This lid shuts the battery box on a crawler's deck and stays with its pack when the pack is changed.

- Datum: the deck under the middle of the box's mouth; y sideways, z up.
- Mouth: 51 wide, 33.5 mm high, opening 45.2 x 27.5.
- A foam gasket, 3 mm free, must be held at 1.9 mm; it pushes back with about 27 N.
- The mouth has two M3 threads at (-29.5, 24) and (29.5, 8), each behind a round seat 7.2 mm wide and 2 mm deep.
- Leads leave the pack at z = 21: two of 3.6 mm at y = -6 and 4, one of 2.6 mm at y = 13. Each passes in a silicone seal 5 mm long, for bores of 6 and 4.5 mm.
- The pack's end is taped to the inner face.
- Water to 0.4 m, briefly.
- 150 a year.

Three things must be sealed here: the rim, the leads and the material itself. Sintered PA12 suits 150 a year without a tool, and paint shuts its pores. The lead bores are drilled and reamed after printing, because the seals need round, smooth walls.

The plate is 6 mm thick. That houses the 5 mm seals whole and keeps the rim straight: 27 N spread over the 61 mm between the screws bows a 33 x 6 mm section by about 0.08 mm, small against 1.1 mm of squeeze.

Two collars of 6.6 mm stand 3.9 mm proud of the inner face. They bottom in the 2 mm seats, so the gap is 1.9 mm however hard the screws are turned. Their 0.6 mm of play absorbs printing error. The holes are 3.6 mm.

Ears 10 mm wide carry the screws outside the gasket. Upside down, the collars would still find the seats, but the plate would reach 1.2 mm into the deck, which runs on under it, and the play gives back only 0.3 mm. So the lid fits one way up only.

CAD program (build123d, mm):

```python
"""Battery lid."""

import math
from functools import cache
from build123d import *

LEAD = 0.4  # chamfer of the collars' ends and of the outer face's edges, with those of the lead bores
SWELL = 2.5
WALL = 3
GASKET_GAP = 1.9
COLLAR_D = 6.6
HOLDER_X = (-71, 66)
CRAWLER_PACK = (134, 43, 25)
HOLDER_ROOM = (CRAWLER_PACK[1] + 1, CRAWLER_PACK[2] + SWELL)
MOUTH_HALF = 25.5
MOUTH_H = HOLDER_ROOM[1] + 2 * WALL
LID_X, LID_T, LID_INSET, LID_COLLAR, LID_EAR_D = HOLDER_X[1] + GASKET_GAP, 6, 0.3, 2, 10  # its collars locate the lid and limit the gasket's squeeze
LID_SCREWS = [(-29.5, 24), (29.5, 8)]
LID_PLAY = 0.6  # of the collars in their seats and of the screws in their holes
LID_LEAD_Z, LID_LEADS_Y, BALANCE_LEAD_Y = 21, (-6, 4), 13
PACK_LEAD, BALANCE_LEAD = (3.6, 6), (2.6, 4.5)  # each lead, and the reamed bore of its seal
CUT = Mode.SUBTRACT
ON = (Align.CENTER, Align.CENTER, Align.MIN)


def outline(corners):
    """A face through corners (x, y) or (x, y, radius)."""
    points, runs = [Vector(*c[:2]) for c in corners], []
    for k, (corner, here) in enumerate(zip(corners, points)):
        back, on = (points[k - 1] - here).normalized(), (points[(k + 1) % len(points)] - here).normalized()
        if len(corner) > 2:
            half = math.radians(back.get_angle(on)) / 2
            reach, crown = corner[2] / math.tan(half), corner[2] / math.sin(half) - corner[2]
            runs.append([here + back * reach, here + (back + on).normalized() * crown, here + on * reach])
        else:
            runs.append([here])
    edges = []
    for run, following in zip(runs, runs[1:] + runs[:1]):
        edges += [Edge.make_three_point_arc(*run)] if len(run) > 1 else []
        edges += [Edge.make_line(run[-1], following[0])] if (run[-1] - following[0]).length > 1e-6 else []
    face = Face(Wire(edges))
    return face if face.normal_at().Z > 0 else -face


def strip(a, b, width, mode=Mode.ADD):
    """In a sketch: a round-ended bar between two centres."""
    run = Vector(*b) - Vector(*a)
    with Locations((Vector(*a) + Vector(*b)) / 2):
        SlotCenterToCenter(run.length, width, rotation=math.degrees(math.atan2(run.Y, run.X)), mode=mode)


def rod(d, start, way, length, mode=Mode.ADD):
    with Locations(Plane(start, z_dir=way)):
        Cylinder(d / 2, length, align=ON, mode=mode)


def across(corners, x0, x1, mode=Mode.ADD):
    """Extrudes corners (y, z) along x."""
    extrude(Plane.YZ.offset(x0) * outline(corners), x1 - x0, dir=(1, 0, 0), mode=mode)


def oblong(x, y, radius):
    return [(x[0], y[0], radius), (x[1], y[0], radius), (x[1], y[1], radius), (x[0], y[1], radius)]


def lid_ears(x, length):
    """The lid's two ears, which carry its screws."""
    with BuildSketch(Plane.YZ.offset(x), mode=Mode.PRIVATE) as ears:
        for y, z in LID_SCREWS:
            strip((0, z), (y, z), LID_EAR_D)
    extrude(ears.sketch, length, dir=(1, 0, 0))


def lid_outline():
    return oblong((-MOUTH_HALF, MOUTH_HALF), (LID_INSET, MOUTH_H - LID_INSET), 3)


LID_BORES = [*((y, PACK_LEAD[1]) for y in LID_LEADS_Y), (BALANCE_LEAD_Y, BALANCE_LEAD[1])]


@cache
def make_battery_lid():
    """It stays on its pack, whose leads pass it in seals, and draws the pack out. z = 0 is the deck; the box's mouth is at x = 66 and opens toward +x."""
    with BuildPart() as lid:
        across(lid_outline(), LID_X, LID_X + LID_T)
        lid_ears(LID_X, LID_T)
        for y, d in LID_BORES:
            rod(d, (LID_X, y, LID_LEAD_Z), (1, 0, 0), LID_T, CUT)
        for at in LID_SCREWS:
            rod(COLLAR_D, (LID_X, *at), (-1, 0, 0), GASKET_GAP + LID_COLLAR)
        ends = lid.edges().group_by(Axis.X)
        chamfer(ends[0] + ends[-1], LEAD)
        for at in LID_SCREWS:
            rod(3 + LID_PLAY, (LID_X + LID_T, *at), (-1, 0, 0), LID_T + GASKET_GAP + LID_COLLAR, CUT)
    return lid.part


result = make_battery_lid()
```
